If control and limit switch both fail, a gantry's bridge runs into polyurethane buffers at the ends of its rails. Design the block that holds one buffer.

It stands on a flat steel pad, 60 mm wide and 50 mm long, in line with the rail. Pad and beam wall below it give 9 mm of steel to screw into. The buffer is 30 mm in diameter and 40 mm long, with an M8 stud 12 mm long; its axis lies 35 mm above the pad and points along the rail.

The worst hit is 35 J at 750 mm/s, while the drive still pushes with about 1.3 kN on each buffer. The buffer then gives about 14 mm, so reckon with 8 kN for an instant. The block must not shift, and nothing on it may stand above 55 mm, because the bridge's cable tray passes 58 mm above the pad. Quantity: 200 a year, for dry indoor use.

An 8 kN blow 35 mm above the pad tips the block with 280 N m. I make it a solid steel block, 55 x 50 x 50 mm, milled from S235 and painted; it fills the pad's length, so the tipping edge lies as far back as it can.

Four M8 screws go down through it on 32 x 28 mm. Tipping about the rear edge, the two screws nearer the buffer have levers of 39 mm and the others 11 mm, which puts about 3.3 kN on each front screw. That is well within an M8. Screws 50 mm long with heads sunk 12 mm reach 12 mm below the block, through the full 9 mm of steel.

The buffer's thread is 15 mm deep for a 12 mm stud, so the buffer seats on the face before the stud bottoms. It runs between the two front screws, which stand 16 mm to either side.

The model, in build123d:

```python
"""X stop."""

from build123d import *

PITCH = {4: 0.7, 5: 0.8, 6: 1, 8: 1.25, 12: 1.75, 14: 2}
CORE = {4: 3.3, 5: 4.2, 6: 5, 8: 6.8, 12: 10.2, 14: 12}
CLEAR = {4: 4.5, 5: 5.5, 6: 6.6, 8: 9, 14: 16}
CBORE = {5: 10, 6: 11, 8: 15}
SINK = {5: 5.5, 6: 7, 8: 9}
X_STOP, X_STOP_PITCH, X_STOP_SINK, X_BUFFER_H = (55, 50, 50), (32, 28), 12, 35
BUFFER = (30, 40, 8, 12)
UP = (0, 0, 1)
BACK = (0, 1, 0)
UNDER = (Align.CENTER, Align.CENTER, Align.MAX)
SIDES = (-1, 1)


def corners(a, b=None):
    """The four corners of a centred rectangle or square."""
    return [(i * a / 2, j * (b or a) / 2) for i in SIDES for j in SIDES]


def facing(points, way):
    """A place at each point, with its z pointing that way."""
    return [Location(Plane(p, z_dir=way)) for p in points]


def drill(points, way, d, depth):
    """Holes into the face that looks that way."""
    with Locations(*facing(points, way)):
        Cylinder(d / 2, depth, align=UNDER, mode=Mode.SUBTRACT)


def tap(points, way, d, depth):
    """Blind threads, drilled three pitches deeper."""
    drill(points, way, d, depth)
    drill(points, way, CORE[d], depth + 3 * PITCH[d])


def counterbore(points, way, d, depth, sink=None):
    """Clearance holes that sink a cap screw's head."""
    drill(points, way, CLEAR[d], depth)
    drill(points, way, CBORE[d], sink or SINK[d])


w, l, h = X_STOP
with BuildPart() as stop:
    with BuildSketch():
        RectangleRounded(w, l, 2)
    extrude(amount=h)
    counterbore([(x, y, h) for x, y in corners(*X_STOP_PITCH)], UP, 8, h, X_STOP_SINK)
    tap([(0, l / 2, X_BUFFER_H)], BACK, BUFFER[2], BUFFER[3] + 3)

result = stop.part
```
